- Gives a toy robot's elbow and wrist their hold, both from one piece inside the forearm.
- Datum: axis of a fixed post, 3.9 to 4 mm across; the room along it is 4.2 mm.
- Elbow side: a 7 mm acetal ball, its centre 6.5 mm from the axis. It should slip at about 25 mN·m.
- Wrist side: the flat end of a turning peg, 6.2 mm across with a 2 mm hole in its middle, 2.95 mm from the axis. It should slip at about 5 mN·m.
- The piece must not turn on its post as the ball moves.
- Needed: 400,000 a year.

Both joints need a light, steady press that survives moulding tolerance, which means rubber squeezed by a few tenths. I mould it in TPU on a core pin.

Toward the wrist it is a plain ring 6.5 mm across. Its edge lies 3.25 mm from the axis, so it presses 0.3 mm into the peg's end. That small contact gives the light wrist.

Toward the elbow it grows into a block 6 mm wide with a hollow saddle, about 0.35 mm tighter than the ball. The saddle wraps the ball for the higher torque and also keeps the ring from turning.

It is 4 mm long, 0.2 mm less than its room, so the shells close without pinching it. The bore tapers slightly with the post.

CAD program (build123d, mm):

```python
"""Friction ring."""

import math
from build123d import *

DRAFT = 1.5
BALL_D = 7
FOREARM_SCREW_X = 6.5
RING_D, RING_L, RING_POST_D = 6.5, 4, 4  # a soft ring on the screw's post presses 0.3 into the wrist's peg
SADDLE_X, SADDLE_HALF, SADDLE_SQUEEZE = 2.3, 3, 0.35  # its saddle wraps the elbow's ball, which slips at about 25 mN m
X, Y, Z = Vector(1, 0, 0), Vector(0, 1, 0), Vector(0, 0, 1)
CUT = Mode.SUBTRACT


def tan(degrees):
    return math.tan(math.radians(degrees))


def facing(at, along):
    """The plane through a point, square to a direction. Its x runs with x, or with y when it faces along x."""
    along = Vector(along).normalized()
    across = Y if abs(along.X) > 0.9 else X
    return Plane(at, x_dir=across - along * across.dot(along), z_dir=along)


def put(at, along):
    return facing(at, along).location


def pin(at, along, d, length, flare=-DRAFT):
    """A drafted pin or hole, d across where it starts."""
    plane = facing(at, along)
    return Solid.make_cone(d / 2, d / 2 + length * tan(flare), length, plane) if flare else Solid.make_cylinder(d / 2, length, plane)


def bar(at, along, width, height, length, r=0.4, flare=-DRAFT):
    """A drafted bar or pocket with round corners, width by height where it starts."""
    start, grow = facing(at, along), 2 * length * tan(flare)
    with BuildPart() as part:
        with BuildSketch(start):
            RectangleRounded(width, height, r)
        with BuildSketch(start.offset(length)):
            RectangleRounded(width + grow, height + grow, r)
        loft(ruled=True)
    return part.part


def turned(at, along, profile, ring=False):
    """A body of revolution through points of radius and height; unless it is a ring, it is closed along its axis."""
    ends = [(0, p[1]) for p in (profile[-1], profile[0]) if p[0] and not ring]
    with BuildPart() as part:
        with BuildSketch(Plane.XZ):
            with BuildLine():
                Polyline(*profile, *ends, close=True)
            make_face()
        revolve(axis=Axis.Z)
    return put(at, along) * Rot(0, 0, 40) * part.part


def ring_skin():
    """A ring with a saddle toward the elbow."""
    reach = FOREARM_SCREW_X - SADDLE_X
    with BuildPart() as skin:
        add(bar((-reach / 2, 0, -RING_L / 2), Z, reach, 2 * SADDLE_HALF, RING_L, flare=-0.6))
        add(turned((0, 0, 0), Z, [(RING_D / 2 + 0.02, -RING_L / 2), (RING_D / 2 - 0.02, RING_L / 2 - 0.3), (RING_D / 2 - 0.3, RING_L / 2)]))
        add(pin((-FOREARM_SCREW_X, 0, -RING_L / 2), Z, BALL_D - 2 * SADDLE_SQUEEZE - 0.04, RING_L, 0.6), mode=CUT)
    return skin.part


def ring_room():
    return pin((0, 0, -RING_L / 2 - 1), Z, RING_POST_D + 0.06, RING_L + 2, -0.6)


skin = ring_skin()
room = ring_room()

with BuildPart() as part:
    add(skin)
    add(room, mode=CUT)

result = part.part
```
